- Holds two AAA cells (up to 10.5 x 44.5 mm) side by side on the back of a remote's circuit board. 50,000 a year.
- Datum: the board's back, midway between the thumb sticks; y towards the top edge, z away from the board.
- Two 1.7 x 5 mm screws come through the 1.6 mm board at (±15, 0).
- Four contacts, 7 mm wide and 0.3 thick, stand at x = ±5.5 against the end walls. Their 1.2 mm legs go through the board. One spring per cell, 6.7 mm long when loaded, pushes with up to 4.6 N.
- Lamp joints stick out of the board at (0, 19.7).
- A rear plate with an opening 24.6 mm wide, ending at y = 26.4, must be carried at z = 9.4.
- The lid is 1.2 mm thick, flush at z = 13.4. It has a tongue, 4 mm wide and 1 mm thick, at its upper end, and an M2 screw at (0, -31) in a boss of 5.6 mm that ends at z = 7.2.
- Children change the cells often.

The lengths add up first: a 44.3 mm cell, two contacts and a 6.7 mm spring make 51.6 mm of room. Two cells at 11 mm pitch need 21.5 mm, so the inside is 21.6 mm wide. With 1.2 mm walls the box is 24 mm wide and passes the rear plate's opening with 0.3 mm each side.

It is moulded in ABS, parted at the face on the board. A small slide forms the slot for the lid's tongue. Inside corners have 0.5 mm coves, since the springs push on the end walls for years.

Frequent cell changes would wear a thread cut in plastic. The lid's screw therefore gets a boss with a 2.96 mm bore for a 3 mm brass insert, tied to both walls by a web. Two ears outside take the board's screws. Four ledges at y = ±20 end at z = 9.4 and carry the rear plate. The floor has slits for the contacts' legs and a window of 5 x 2.6 mm, right through it, for the lamp's joints.

The model, in CadQuery:

```python
"""Battery box. z = 0 on the board's back, and the box hangs towards -z: the brief's heights are negative here."""

import math
import cadquery as cq

DRAFT = 1  # degrees; half of it on the box's walls, web and ledges
COVE, RIB_COVE = 0.5, 0.3  # in the inside corners of the box's rooms, and at the root of its rib
GRIP = 0.04  # what a small seat is under its mate
WALL = 1
PLATE = 2
BACK_Z = 2
RADIO_Z = 13.4
LAMP_AT = (0, 19.7)
BOX_HALF, BOX_LOW, BOX_TOP, BOX_WALL = 12, -34, 26.1, 1.2  # battery box
CELL_X = 5.5
CELL_Y = -1
BOX_ROOM, LID_T, LID_SCREW_Y = 51.6, 1.2, -31
LID_BOSS_D = 5.6
LID_BOSS_H = 6.2
INSERT_D = 3
INSERT_L = 4
BOX_LEDGES = [(x * BOX_HALF, y) for x in (-1, 1) for y in (-20, 20)]  # the rear plate lies on them
BOX_SCREWS = [(-15, 0), (15, 0)]
BOX_PILOT_D = 1.35
BOX_BOSS_D = 3.8
CONTACT_LEG_W = 1.2


def rib_section(plane, width, height):
    """A rib that hangs from y = 0, with a cove at each side of its root."""
    half = width / 2
    return (
        plane.moveTo(-half - 1.5 * RIB_COVE, WALL / 2)
        .lineTo(-half - 1.5 * RIB_COVE, 0)
        .lineTo(-half - RIB_COVE, 0)
        .tangentArcPoint((-half, -RIB_COVE), relative=False)
        .lineTo(-half, -height)
        .lineTo(half, -height)
        .lineTo(half, -RIB_COVE)
        .tangentArcPoint((half + RIB_COVE, 0), relative=False)
        .lineTo(half + 1.5 * RIB_COVE, 0)
        .lineTo(half + 1.5 * RIB_COVE, WALL / 2)
        .close()
    )


CONTACT_PLACES = [(x, CELL_Y + end * (BOX_ROOM / 2 - 0.3)) for x in (-CELL_X, CELL_X) for end in (-1, 1)]
BOX_H = RADIO_Z  # from the board's back, z = 0, down to the lid's face
LID_BOSS_Z = LID_BOSS_H - BOX_H


def drafted_room(width, length, y, depth):
    """A room that widens towards the lid's face; width and length are those of its floor."""
    spread = 2 * depth * math.tan(math.radians(DRAFT / 2))
    return (
        cq.Workplane("XY", origin=(0, y, -BOX_H))
        .rect(width + spread, length + spread)
        .extrude(depth, taper=DRAFT / 2)
    )


def box_rooms():
    """The room for the cells and the pocket for the lid's screw."""
    width = 2 * (BOX_HALF - BOX_WALL)
    pocket_top = CELL_Y - BOX_ROOM / 2 - BOX_WALL
    pocket_low = BOX_LOW + BOX_WALL
    cells = drafted_room(width, BOX_ROOM, CELL_Y, BOX_H - WALL)
    pocket = drafted_room(width, pocket_top - pocket_low, (pocket_top + pocket_low) / 2, BOX_H - WALL)
    return cells.union(pocket).edges("not <Z").fillet(COVE)


def tongue_slot():
    return cq.Workplane("XY", origin=(0, CELL_Y + BOX_ROOM / 2 + 1, LID_T - BOX_H)).box(
        4.4, 3, 1.2, centered=(True, True, False)
    )


outline = cq.Sketch().rect(2 * BOX_HALF, BOX_TOP - BOX_LOW).vertices().fillet(0.8)
box = (
    cq.Workplane("XY", origin=(0, (BOX_LOW + BOX_TOP) / 2, 0))
    .placeSketch(outline)
    .extrude(-BOX_H, taper=DRAFT / 2)
    .cut(box_rooms())
)

# the lid lies on the side walls
lid_room = cq.Workplane("XY", origin=(0, CELL_Y + BOX_ROOM / 2 + 0.1 - 35, -BOX_H)).box(
    30, 70, LID_T, centered=(True, True, False)
)
box = box.cut(lid_room).cut(tongue_slot())

# the lid's boss slides out here
box = box.cut(drafted_room(LID_BOSS_D + 0.4, 3, BOX_LOW, LID_BOSS_H))

# rib between the cells
rib = rib_section(cq.Workplane("XZ", origin=(0, CELL_Y, -WALL)), 0.9, 2.6).extrude(18, both=True)
box = box.union(rib)

boss = cq.Solid.makeCone(
    INSERT_D / 2 + 1.1, INSERT_D / 2 + 1.2, -WALL - LID_BOSS_Z, cq.Vector(0, LID_SCREW_Y, LID_BOSS_Z)
)
# ties the boss to both walls
tie = (
    cq.Workplane("XY", origin=(0, (BOX_LOW + CELL_Y - BOX_ROOM / 2) / 2, -WALL))
    .rect(2.8, CELL_Y - BOX_ROOM / 2 - BOX_LOW - BOX_WALL)
    .extrude(LID_BOSS_Z + WALL, taper=DRAFT / 2)
)
boss_bore = (
    cq.Workplane("XY", origin=(0, LID_SCREW_Y, LID_BOSS_Z))
    .circle((INSERT_D - GRIP) / 2)
    .extrude(INSERT_L + 1.5)
)
box = box.union(cq.Workplane(obj=boss)).union(tie).cut(boss_bore)

ledges = (
    cq.Workplane("XY")
    .pushPoints([(x + math.copysign(0.6, x), y) for x, y in BOX_LEDGES])
    .rect(2.4, 1.1)
    .extrude(BACK_Z + PLATE - BOX_H, taper=DRAFT / 2)
)
box = box.union(ledges)

for x, y in BOX_SCREWS:
    screw_boss = cq.Solid.makeCone(BOX_BOSS_D / 2 - 0.1, BOX_BOSS_D / 2, 4.6, cq.Vector(x, y, -4.6))
    bridge = cq.Workplane("XY").center(x - math.copysign(2.4, x), y).rect(2, 1.6).extrude(-2.8)
    pilot = cq.Workplane("XY").center(x, y).circle(BOX_PILOT_D / 2).extrude(-5)
    box = box.union(cq.Workplane(obj=screw_boss)).union(bridge).cut(pilot)

contact_slots = (
    cq.Workplane("XY").pushPoints(CONTACT_PLACES).rect(CONTACT_LEG_W + 0.8, 0.6).extrude(-(WALL + COVE))
)
# room for the lamp's solder joints
lamp_room = cq.Workplane("XY").center(*LAMP_AT).rect(5, 2.6).extrude(-WALL)

result = box.cut(contact_slots).cut(lamp_room)
```
